A wiring room in the mounting face of a swivel unit needs a lid that opens for service; 600 a year. From the room's centre, the opening is 31.5 mm across, sealed by an O-ring in a 37 mm recess, and two M3 threads lie at (15.8, 15) and (−15.8, −15) mm. Machine screw seats begin 24 mm to either side, so the lid must stay within 23 mm of the centre that way. The housing will be recessed to suit it, up to 3.2 mm deep, and nothing may touch the machine plate. It must keep out water at 1 m depth.

One metre of water puts only about 11 N on the sealed area, so stiffness under the screws and room for their heads decide the thickness. A 3 mm sheet takes a full M3 countersink and leaves 1.3 mm of straight hole below it. In a 3.2 mm recess it lies 0.2 mm under the mounting face, so the machine never clamps on it.

The outline is 41.6 × 39.6 mm, which covers the O-ring and stays inside the screw seats. The 4.8 mm corner radius runs nearly concentric with the two screw heads and leaves about 1.4 mm of metal round them.

The seal's recess is in the housing, so the lid stays flat. It is laser cut from 5052-H32, drilled, countersunk and anodised black, with no milling.

CAD program (build123d, mm):

```python
"""Top cover."""

import math
from collections import namedtuple
from build123d import *

Z = Vector(0, 0, 1)
BOTH = (-1, 1)
DRILL_POINT = 140
SUNK_HEAD = 6.72  # ISO 10642 M3
Bore = namedtuple("Bore", "kind at way d depth lead pitch length", defaults=(0, 0, 0))


def drilled(at, way, d, depth, lead=0.0):
    return Bore("drilled", Vector(at), way.normalized(), d, depth, lead)


def countersunk(at, way, depth):
    return drilled(at, way, 3.4, depth, (SUNK_HEAD - 3.4) / 2)


def core_of(hole):
    """The drill that goes first."""
    return round(hole.d - 0.2, 1) if hole.kind == "reamed" else round(hole.d - hole.pitch, 2)


def point_of(d, angle=DRILL_POINT):
    return d / 2 / math.tan(math.radians(angle / 2))


def facing(at, way, x_dir=None):
    """A place at a point, with z along way."""
    return Plane(origin=Vector(at), x_dir=x_dir, z_dir=way).location


def drill(holes, point=DRILL_POINT):
    """Cuts these holes out of the piece that is being built."""
    for h in holes:
        r, core = h.d / 2, core_of(h) / 2
        wall = [(r + h.lead, 0), (r, h.lead)] if h.lead else [(r, 0)]
        wall += [(r, h.length), (core, h.length)] if h.length else []
        tip = 0 if h.kind in ("recess", "seat") or h.d > 25 else point_of(2 * core, point)
        section = Wire.make_polygon([(x, 0, z) for x, z in [(0, 0), *wall, (core, h.depth), (0, h.depth + tip)]])
        add(facing(h.at, h.way) * Solid.revolve(Face(section), 360, Axis.Z), mode=Mode.SUBTRACT)


COVER_X, COVER_Y, COVER_CORNER, COVER, COVER_PLAY = 42, 40, 5, 3, 0.2
COVER_SCREWS = [(s * 15.8, s * 15) for s in BOTH]


def cover_outline(play=0.0):
    with BuildSketch() as outline:
        RectangleRounded(COVER_X - 2 * play, COVER_Y - 2 * play, COVER_CORNER - play)
    return outline.sketch


TOP_COVER_HOLES = [countersunk((x, y, COVER), -Z, COVER + 0.5) for x, y in COVER_SCREWS]

outline = cover_outline(COVER_PLAY)
with BuildPart() as cover:
    extrude(outline, COVER)
    drill(TOP_COVER_HOLES)

result = cover.part
```
